To release a payload, the crew pulls a small bolt out of a block under the drone, often in gloves. This part is what they hold.

- The bolt's M3 end stands 5 mm out of the block, square to its face.
- The part rests on that face and so sets how far the bolt reaches in. Round the bolt the face extends at least 4 mm in every direction.
- Pull: under 10 N, over 6 mm.
- The drone's belly is 8.8 mm above the bolt's axis, and the payload may begin 16.5 mm below it.
- Outdoor use.
- Yearly need: 60.

The belly is only 8.8 mm above the axis, so the grip is 12 mm across and keeps 2.8 mm of air. It is turned from 6061 bar and anodised.

Fingers need something to pull against, not just a smooth cylinder. The foot is therefore a 7 mm neck, 3 mm long, which widens over the next 3 mm to the full diameter. Fingertips hook behind that cone. The remaining 4 mm is a plain rim, and the whole knob is 10 mm long.

The 7 mm foot reaches 3.5 mm from the axis, so it sits wholly on the block's face. The M3 thread is 6 mm deep, with 1 mm more for the drill, so the bolt's 5 mm does not reach the end before the foot is seated. The hole is blind, and the outer end stays closed.

Seating the foot does not lock the thread. The bolt slides and has no shoulder for the knob to tighten against, so on a dry thread vibration or a twisting glove can unscrew the knob, and the crew then can't release the payload. The knob is therefore screwed on ten turns, which is 5 mm of thread, and secured there with medium-strength threadlocker. The bolt is stainless and the knob anodised, so the grade must be one that cures on passive metals. While it sets, the bolt is held pushed out by its 6 mm, which keeps the knob clear of the block; otherwise threadlocker could run into the bore and glue the bolt fast. What squeezes out stays liquid in the open air, so it is wiped off before the bolt slides back.

CAD program (CadQuery, mm):

```python
"""Plunger knob."""

import cadquery as cq

PITCH = {2: 0.4, 2.5: 0.45, 3: 0.5, 4: 0.7, 6: 1}  # ISO 261 coarse
KNOB_D = 12
KNOB_L = 10
KNOB_THREAD = 6


def tap(body, d, depth):
    """A blind tapped hole: the core drill goes two pitches past the thread."""
    thread = cq.Workplane("XY").circle(d / 2).extrude(depth)
    core = cq.Workplane("XY").circle((d - PITCH[d]) / 2).extrude(depth + 2 * PITCH[d])
    return body.cut(thread).cut(core)


KNOB_BODY = [(7, 0), (7, 3), (KNOB_D, 6), (KNOB_D, KNOB_L)]

knob = (
    cq.Workplane("XZ")
    .polyline([(d / 2, z) for d, z in [(0, 0), *KNOB_BODY, (0, KNOB_L)]])
    .close()
    .revolve(360, (0, 0), (0, 1))
)

result = tap(knob, 3, KNOB_THREAD)  # goes ten turns onto the bolt, with medium-strength threadlocker
```
